On top of a pool robot a charging socket stands in a round dish, and a soft cap closes it. Fill the ring of space between socket and dish, and give the cap a seat. Heights are from the dish's floor, diameters about the socket's axis.

The dish is 28 mm across at its floor and 42 mm at 5 mm up. On the robot's outer side the deck curves down, and there the dish's wall ends at 2.6 mm up, 17.6 mm from the axis. The socket has a flange 20 mm across and 2 mm high, and above it a 16 mm barrel. The cap's underside comes to rest at 4.5 mm and is about 27 mm across. It is pushed on and pulled off by hand at every charge, in sun and in chlorinated or salted water. Make 20,000 a year.

A seat that the cap can press into has to be soft, and it must stay soft in sun and chlorine. That points to silicone, compression moulded as a ring and parted at its widest, along the upper edge of its rim.

Its outside follows the dish, from 28 mm at the floor to 37.8 mm at 3.5 mm up, so over most of the round only an open groove 1.5 mm deep is left. On the robot's outer side a rim that ended level at 3.5 mm would hang over the falling deck, with a gap of up to 1.2 mm that would hold grit. So there the rim comes down to the deck, to 2.3 mm up at its edge, and leaves less than 0.1 mm for adhesive. The collar therefore fits only one way round. The top is flat at 5.1 mm. The cap comes down to 4.5 mm and so presses 0.6 mm into it.

Inside there are two bores. The lower one is 19.4 mm across and 2 mm high. It stretches over the 20 mm flange by 3%, which centres the ring and grips it lightly. The upper bore is 16.4 mm, which clears the barrel by 0.2 mm all round and leaves a lip that rests on the flange.

That lip does not keep the collar from lifting off with the cap. Without adhesive only the grip on the flange would: in silicone of 2.5 MPa about 0.03 MPa on 126 mm², which at a friction of 0.5 is 2 N, and less when wet. So the collar is bonded to the dish's floor with neutral-cure silicone adhesive, over the primer that its maker names for the dish's plastic. The same adhesive seals the rim to the deck. The cap goes on once it has cured.

The part in CadQuery (millimetres):

```python
"""Socket collar, bonded into its dish. The cap seats on it."""

import cadquery as cq

DECK_Z = 231
DISH_D = 42
DISH_FLOOR_D = 28
DISH_Z = 226
CAP_Z = DISH_Z + 4.5
SOCKET_THREAD = 16
FALLING_DECK = cq.Plane(origin=(16.2, 0, 2.95), xDir=(1, 0, -0.231), normal=(0.231, 0, 1))  # just clear of the deck on the robot's outer side, +x

rise = CAP_Z - DISH_Z + 0.6
rim = DISH_FLOOR_D / 2 + 3.5 * (DISH_D - DISH_FLOOR_D) / 2 / (DECK_Z - DISH_Z)

above_deck = cq.Workplane(FALLING_DECK).rect(60, 60).extrude(10)
skirt = cq.Workplane("XY").circle(rim).extrude(4).intersect(above_deck)  # what is left brings the rim down to the deck

collar = (
    cq.Workplane("XZ")
    .polyline([
        (9.7, 0),
        (DISH_FLOOR_D / 2, 0),
        (rim, 3.5),
        (rim, rise - 0.8),
        (rim - 2, rise),
        (SOCKET_THREAD / 2 + 0.2, rise),
        (SOCKET_THREAD / 2 + 0.2, 2),
        (9.7, 2),
    ])  # stretched over the socket's flange
    .close()
    .revolve(360, (0, 0, 0), (0, 1, 0))
    .union(skirt)
)

result = collar
```
